Between the piston and the rod's shoulder in a 25 mm air cylinder there is room for one part, 7 mm long. It has four jobs: carry the ring magnet that outside switches sense, guide the front of the piston set in the bore, strike the front stop, and shut in the O-ring that seals the piston to the rod.

Take the piston's front face as zero. The rod's shoulder is at 7 mm and is 11.95 mm across; its spigot is 7.95 mm. The O-ring lies round the spigot in a recess in the piston's front face, 1.3 mm deep and 10.1 mm across at its mouth. The magnet is brittle, 24 mm outside, 17 mm inside and 4 mm thick, and must carry no clamping load. The stop is a fixed ring that touches the front face between 12.6 and 15.4 mm diameter, with blows estimated at 2.9 kN. The bore is hard anodised and greased. Yearly need: 20,000.

The magnet must be held but not squeezed. A 16.8 mm hub, 4.2 mm long, passes through it and bears on the piston, which leaves the 4 mm ring 0.2 mm of end play. The clamping force goes through the hub alone. The hub's end also covers the O-ring's recess; its 8 mm bore has no chamfer there, so that the gap round the spigot stays at 0.025 mm a side.

The remaining 2.8 mm is a flange of 24.85 mm. It shuts the magnet in, runs as the front land in the bore, and serves as the stop face. The stop touches inside the hub's diameter, so the blow passes straight back to the piston and does not bend the flange. On 62 mm² it presses at 47 MPa, which 6061-T6 bears.

Aluminium also leaves the magnet's field free to reach the switches. The bore, hub and land are turned in one chucking so that they run true, and the stop face in a second. A 0.5 mm chamfer at the front of the 8 mm bore clears the corner at the rod's shoulder.

CAD program (FreeCAD, mm):

```python
"""Spacer."""

import FreeCAD as App
import Part
from FreeCAD import Vector

BORE = 25
EDGE = 0.3  # broken edges
PISTON_PLAY = 0.15  # its lands run greased in the hard-anodised bore
PISTON_D = BORE - PISTON_PLAY
SPIGOT_BORE = 8
SPACER_LENGTH = 7
MAGNET_BORE = 17
MAGNET_THICK = 4
MAGNET_PLAY = 0.2
SPACER_HUB_D = MAGNET_BORE - MAGNET_PLAY
SPACER_HUB = MAGNET_THICK + MAGNET_PLAY
SPACER_SINK = 0.5


def rims(shape, *circles):
    """The round edges about Z at the given (diameter, z)."""
    return [edge for edge in shape.Edges if isinstance(edge.Curve, Part.Circle) for d, z in circles
            if abs(edge.Curve.Radius - d / 2) < 1e-4 and (edge.Curve.Center - Vector(0, 0, z)).Length < 1e-4]


spacer = Part.makeCylinder(SPACER_HUB_D / 2, SPACER_HUB)
# The flange is the piston's front land and the front stop
flange = Part.makeCylinder(PISTON_D / 2, SPACER_LENGTH - SPACER_HUB, Vector(0, 0, SPACER_HUB))
spacer = spacer.fuse(flange).removeSplitter()
spacer = spacer.cut(Part.makeCylinder(SPIGOT_BORE / 2, SPACER_LENGTH))
spacer = spacer.makeChamfer(EDGE, rims(spacer, (SPACER_HUB_D, 0), (PISTON_D, SPACER_HUB), (PISTON_D, SPACER_LENGTH)))
spacer = spacer.makeChamfer(SPACER_SINK, rims(spacer, (SPIGOT_BORE, SPACER_LENGTH)))

result = spacer
Part.show(result)
```
